**Job:** turn a gripper's jaw shaft when a sliding pin moves past it, with leverage that rises towards closure.

**Datum:** the shaft's axis, x along the pin's travel, positive to the rear.

- The pin is 10 mm thick and 40 long. It moves on a straight line 20 mm from the axis: x = 22.35 with the jaw 2° past parallel, 17.5 at parallel, -20.46 at 90° open.
- A crosshead 17 mm wide carries the pin at its middle and must pass through the part. It reaches 9.5 mm before and behind the pin, and up to 10.5 mm from the axis.
- Shaft: five flats of a 21 mm hexagon (20.96 actual), corners 23.6, the round side towards the jaws at parallel. Its middle 20 mm are waisted to 19 mm, where the crosshead passes.
- Bushes on both sides, faces 36.5 mm apart.
- Stay within 40 mm of the axis (a twin works opposite), 32 mm in front and 19 mm on the side away from the pin.
- Behind the axis the housing's floor lies at 32.5 mm, but at 20 mm from 10 mm outward on the side away from the pin. Midway between the bushes a rail 14 mm wide comes forward to 12 mm behind the axis; it spans from 10.5 mm on the pin's side to 2 mm on the other, and outward of it the floor lies at 20 mm.
- The pin must be able to enter from one end at assembly.
- Pin force up to 5.4 kN, millions of cycles, in grease.
- 600 a year.

The three pin positions fit one straight slot, which is easy to grind. It passes 16.5 mm beside the shaft and lies at 10.5° to the travel when the jaw is parallel, so it works as a wedge there.

Two cheeks of 8 mm stand 20 apart, one each side of the crosshead, joined by a web on the hub's front side. Overall the part is 36 wide and keeps 0.25 mm to each bush.

A 10 mm pin pressing on 8 mm of flat flank with 2.7 kN gives a contact pressure of 0.418 × √(2,700 × 210,000 / (8 × 5)) = 1,570 MPa. That calls for a hard skin on a tough core: 16MnCr5, milled and bored, case hardened to 60 HRC, then ground in the slot. The hexagon is wire-cut after hardening: the shaft leaves it only 0.02 mm a flat, and the quench can move a broached one by more.

The slot is 10.05 wide and open at the rear, so the lever slides onto its pin. Its inner end is a 10.3 mm relief for the wheel; the pin turns back 2 mm before the relief's centre.

The model, in CadQuery:

```python
"""Lever. Two slotted cheeks on one hub; an arm of the crosshead runs between them.

The origin is on the shaft's axis, which is z. Here x runs along the slot, not along the pin's travel:
turned by -WEDGE about z, the lever stands as it does with the jaw parallel.
"""

import math
import cadquery as cq

SHAFT_Z = 40  # the shaft from the midline between the twins; PIN_Z is the pin from there
PIN_Z = 20
PIN_X = 17.5  # with the jaws parallel
WEDGE = 10.5  # slot against the pin's travel, with the jaws parallel
PIN_DROP = SHAFT_Z - PIN_Z
SLOT_OFFSET = PIN_DROP * math.cos(math.radians(WEDGE)) - PIN_X * math.sin(math.radians(WEDGE))
PIN_D = 10
LEVER_W, LEVER_GAP, GAP_X, GAP_R, HEX_R = 36, 20, -7, 1, 1.5
LEVER_HUB_R = 16.5
LEVER_L, LEVER_BACK = 28, 1
PRONG, PRONG_NOSE = 26.5, 2.5
BELLY_X, BELLY, BELLY_R, TIP_R = 7, 30, 10, 3
SLOT_W, SLOT_LEAD = PIN_D + 0.05, 1
SLOT_END, SLOT_RELIEF_D = 9.3, 10.3  # the wheel runs out in the relief; the pin turns back 2 mm before its centre
HEX_AF, HEX_D, HEX_LEAD, HEX_PLAY = 21, 23.6, 0.6, 0.2

base = cq.Workplane("XY", origin=(0, 0, -LEVER_W / 2))


def hub_tangent(x, y, side):
    """Where the line from (x, y) touches the hub; side is 1 for counterclockwise of the point, -1 for clockwise."""
    angle = math.atan2(y, x) + side * math.acos(LEVER_HUB_R / math.hypot(x, y))
    return LEVER_HUB_R * math.cos(angle), LEVER_HUB_R * math.sin(angle)


def keyed_hexagon(af):
    """Five flats; the sixth, toward -x, is left out, so that the shaft enters its lever at one angle only."""
    corner = af / math.sqrt(3)
    return base.polyline(
        [(0, -corner), (af / 2, -corner / 2), (af / 2, corner / 2), (0, corner), (-af, 0)]
    ).close().extrude(LEVER_W)


def lever_outline():
    return (
        base.moveTo(BELLY_X, -BELLY)
        .lineTo(LEVER_L - PRONG_NOSE, -PRONG)
        .lineTo(LEVER_L, PRONG_NOSE - PRONG)
        .lineTo(LEVER_L, LEVER_BACK)
        .lineTo(*hub_tangent(LEVER_L, LEVER_BACK, 1))
        .threePointArc((-LEVER_HUB_R, 0), hub_tangent(BELLY_X, -BELLY, -1))
        .close()
        .extrude(LEVER_W)
        .edges(cq.selectors.NearestToPointSelector((BELLY_X, -BELLY, 0)))
        .fillet(BELLY_R)
        .edges(cq.selectors.NearestToPointSelector((LEVER_L, LEVER_BACK, 0)))
        .fillet(TIP_R)
    )


def lever_slot():
    half = SLOT_W / 2
    mouth = LEVER_L + SLOT_LEAD
    slot = (
        base.center(0, -SLOT_OFFSET)
        .polyline([
            (SLOT_END, -half),
            (LEVER_L - SLOT_LEAD, -half),
            (mouth, -half - 2 * SLOT_LEAD),
            (mouth, half + 2 * SLOT_LEAD),
            (LEVER_L - SLOT_LEAD, half),
            (SLOT_END, half),
        ])
        .close()
        .extrude(LEVER_W)
    )
    relief = base.center(SLOT_END, -SLOT_OFFSET).circle(SLOT_RELIEF_D / 2).extrude(LEVER_W)
    return slot.union(relief)


def lever_hole():
    return (
        keyed_hexagon(HEX_AF)
        .edges("|Z and (not <X)")
        .fillet(HEX_R)
        .intersect(base.circle((HEX_D + HEX_PLAY) / 2).extrude(LEVER_W))
        .rotate((0, 0, 0), (0, 0, 1), WEDGE)
    )


lever = lever_outline().cut(lever_slot()).cut(lever_hole())

seat_d = HEX_AF - 0.02
for side in (">Z", "<Z"):
    lever = (
        lever.faces(side)
        .workplane(origin=(0, 0, 0))
        .cskHole(seat_d, seat_d + 2 * HEX_LEAD, 90, depth=1)
    )

gap = (
    cq.Workplane("XY")
    .box(2 * LEVER_L, 4 * BELLY, LEVER_GAP, centered=(False, True, True))
    .edges("|Y")
    .fillet(GAP_R)
    .translate((GAP_X, 0, 0))
)

result = lever.cut(gap)
```
